We need a shaft that carries 20 N·m, with a safety factor of 2, from air into a vacuum chamber at up to 800 rpm, both ways. Measure from the housing's flange face, minus towards vacuum.

Hubs with 12 H7 bores, 25 mm long, sit at both ends on DIN 6885 A 4×4×22 keys centred at −53 and +66. Two rubber lip seals for a 14 mm shaft touch it at −26.5 and −16.2. They slide on from the vacuum end. A 15 mm bore bearing, 9 wide, starts at −10.2 and is pushed on from the same end. A 17 mm bore bearing, 10 wide, starts at 32.5 and goes on from the air end, with a DIN 471 circlip 17×1 behind it. Between the bearings the housing's bore is 32 mm.

The inner hub pulls sideways with 200 N; thrust is 65 N. Bake temperature is 100 °C. Yearly need: 500.

Torsion at the keyway decides the steel. With the 4 × 2.5 mm slot taken off a 12 mm end, 20 N·m gives 66 MPa, or about 200 MPa with a notch factor of 3. Annealed 304 yields at some 120 MPa in shear; hardened 17-4PH at about 640 MPa leaves a factor of 3.2.

The diameters step up from each end to a 20 mm middle, so each bearing goes on from its own side and stops at a shoulder. Journals of 15.005 and 17.005 ± 0.004 mm hold the inner rings by a light press.

It is turned, its keyways milled in one setting, then hardened and ground between centre holes. Reliefs 1.5 mm long let the wheel run out at the shoulders. Titanium nitride, polished, gives the lips a hard 14 mm track, and a rounded 15° cone spreads them onto it unhurt.

CAD program (FreeCAD, mm):

```python
"""Shaft."""

import math
import FreeCAD as App
import Part
from FreeCAD import Vector

TAN15, TAN30 = (math.tan(math.radians(a)) for a in (15, 30))
BREAK = 0.3  # broken edges
NOSE_Z = -35
REAR_Z = 48
RIB_T = 1.5
FLOAT = 1  # the front seat runs so far past each side of its outer ring
FRONT_JOURNAL = 15
FRONT_BEARING_W = 9
REAR_JOURNAL = 17
REAR_BEARING_W = 10
SEAL_W = 7
SHIM_T = 1
FRONT_CLIP = dict(groove=27.2, slot=1.3, edge=1.8, t=1.2, lug=4.7, back=2.8, hole=2, gap=5.3)  # DIN 472
REAR_CLIP = dict(groove=37, slot=1.6, edge=3, t=1.5, lug=5.4, back=3.4, hole=2.5, gap=6.8)  # DIN 472
SHAFT_CLIP = dict(groove=16.2, slot=1.1, t=1, lug=3.8, back=2.3, hole=1.7, gap=3.3)  # DIN 471
COVER_T = 2
SPACER_L = 3
SPACER_PLAY = 0.3  # takes up the seals' widths, so that neither is pressed onto the other
PROJECTION = 32
END_D, END_L, TIP_CHAMFER = 12, 28, 1.2
END_PLAY = 0.01  # g6 ends, on which couplings slide
RUNOUT_L, RUNOUT_DEPTH, RUNOUT_R = 1.5, 0.1, 1.5  # the wheel's run-out behind each end
NECK_D, CROWN_R = 14, 4  # the seals' track; the rounded 15 degree cone before it is their lead-in (DIN 3760)
PRESS = 0.005
SHOULDER_D = 20
RELIEF_L, RELIEF_DEPTH, RELIEF_R = 1.5, 0.25, 0.5  # grinding relief; it runs out under the bearing's corner
KEY_W, KEY_L, KEY_DEPTH, KEY_INSET = 4, 22, 2.5, 3  # for keys DIN 6885 A 4 x 4 x 22
CENTRE_D, CENTRE_MOUTH = 2, 4  # 60 degree centre holes
CENTRE_DEPTH = 4.5
FRONT_CLIP_Z = NOSE_Z + FRONT_CLIP["edge"]
FRONT_COVER_Z = FRONT_CLIP_Z + FRONT_CLIP["t"]
INNER_SEAL_Z = FRONT_COVER_Z + COVER_T
SPACER_Z = INNER_SEAL_Z + SEAL_W + SPACER_PLAY
OUTER_SEAL_Z = SPACER_Z + SPACER_L
RIB_Z = OUTER_SEAL_Z + SEAL_W
FLOOR_Z = RIB_Z + RIB_T
FRONT_BEARING_Z = FLOOR_Z + FLOAT
REAR_CLIP_Z = REAR_Z - REAR_CLIP["edge"] - REAR_CLIP["t"]
SHIM_Z = REAR_CLIP_Z - SHIM_T
REAR_BEARING_Z = SHIM_Z - REAR_BEARING_W
SHAFT_GROOVE_Z = SHIM_Z + SHAFT_CLIP["t"] - SHAFT_CLIP["slot"]
FRONT_TIP_Z, REAR_TIP_Z = NOSE_Z - PROJECTION, REAR_Z + PROJECTION
KEYWAYS = (FRONT_TIP_Z + KEY_INSET + KEY_L / 2, REAR_TIP_Z - KEY_INSET - KEY_L / 2)


def shaft_end(tip, lead, journal, shoulder):
    """One end's outline: keyed end, run-out, what leads up to the bearing, journal, relief and shoulder."""
    s, end, d = math.copysign(1, shoulder - tip), END_D - END_PLAY, journal + PRESS
    runout, dip = end - 2 * RUNOUT_DEPTH, RUNOUT_DEPTH / TAN15
    return [(end - 2 * TIP_CHAMFER, tip), (end, tip + s * TIP_CHAMFER), (end, tip + s * END_L),
            (runout, tip + s * (END_L + dip)), (runout, tip + s * (END_L + RUNOUT_L - dip), RUNOUT_R), *lead, (d, shoulder - s * RELIEF_L),
            (d - 2 * RELIEF_DEPTH, shoulder - s * (RELIEF_L - RELIEF_DEPTH / TAN30)), (d - 2 * RELIEF_DEPTH, shoulder, RELIEF_R),
            (SHOULDER_D - 2 * BREAK, shoulder), (SHOULDER_D, shoulder + s * BREAK)]


TRACK = [(NECK_D, FRONT_TIP_Z + END_L + RUNOUT_L + (NECK_D - END_D) / 2 / TAN15, CROWN_R),
         (NECK_D, FRONT_BEARING_Z - (FRONT_JOURNAL - NECK_D) / 2 / TAN15), (FRONT_JOURNAL + PRESS, FRONT_BEARING_Z)]
REAR_CONE = [(REAR_JOURNAL + PRESS, REAR_TIP_Z - END_L - RUNOUT_L - (REAR_JOURNAL - END_D) / 2 / TAN30)]  # it spreads the circlip
FRONT_END = shaft_end(FRONT_TIP_Z, TRACK, FRONT_JOURNAL, FRONT_BEARING_Z + FRONT_BEARING_W)
REAR_END = shaft_end(REAR_TIP_Z, REAR_CONE, REAR_JOURNAL, REAR_BEARING_Z)


def section(outline):
    """The half section within a closed outline."""
    points = [Vector(d / 2, 0, z) for d, z, *_ in outline]
    edges, start = [], points[0]
    for i in range(1, len(points)):
        corner, radius = points[i], outline[i][2:]
        if radius:
            r = radius[0]
            back = (points[i - 1] - corner).normalize()
            ahead = (points[i + 1] - corner).normalize()
            half = back.getAngle(ahead) / 2
            first = corner + back * (r / math.tan(half))
            middle = corner + (back + ahead).normalize() * (r / math.sin(half) - r)
            last = corner + ahead * (r / math.tan(half))
            edges += [Part.LineSegment(start, first), Part.Arc(first, middle, last)]
            start = last
        else:
            edges.append(Part.LineSegment(start, corner))
            start = corner
    edges.append(Part.LineSegment(start, points[0]))
    return Part.Face(Part.Wire([e.toShape() for e in edges]))


def ring(outer, bore, width):
    """A plain ring on z = 0."""
    return Part.makeCylinder(outer / 2, width).cut(Part.makeCylinder(bore / 2, width))


def keyway(z):
    """The space of a round-ended keyway centred at height z."""
    x, r, straight = END_D / 2 - KEY_DEPTH, KEY_W / 2, (KEY_L - KEY_W) / 2
    a, b = Vector(x, r, z - straight), Vector(x, r, z + straight)
    c, d = Vector(x, -r, z + straight), Vector(x, -r, z - straight)
    edges = [Part.LineSegment(a, b), Part.Arc(b, Vector(x, 0, z + KEY_L / 2), c),
             Part.LineSegment(c, d), Part.Arc(d, Vector(x, 0, z - KEY_L / 2), a)]
    return Part.Face(Part.Wire([e.toShape() for e in edges])).extrude(Vector(KEY_DEPTH, 0, 0))


profile = section([(0, FRONT_TIP_Z), *FRONT_END, *REAR_END[::-1], (0, REAR_TIP_Z)])
shaft = profile.revolve(Vector(0, 0, 0), Vector(0, 0, 1), 360)
shaft = shaft.cut(ring(SHOULDER_D, SHAFT_CLIP["groove"], SHAFT_CLIP["slot"]).translated(Vector(0, 0, SHAFT_GROOVE_Z)))
for tip, inward in ((FRONT_TIP_Z, Vector(0, 0, 1)), (REAR_TIP_Z, Vector(0, 0, -1))):
    centre = Vector(0, 0, tip)
    shaft = shaft.cut(Part.makeCone(CENTRE_MOUTH / 2, 0, CENTRE_MOUTH / 2 / TAN30, centre, inward))
    shaft = shaft.cut(Part.makeCylinder(CENTRE_D / 2, CENTRE_DEPTH, centre, inward))
for z in KEYWAYS:
    shaft = shaft.cut(keyway(z))

result = shaft
Part.show(result)
```
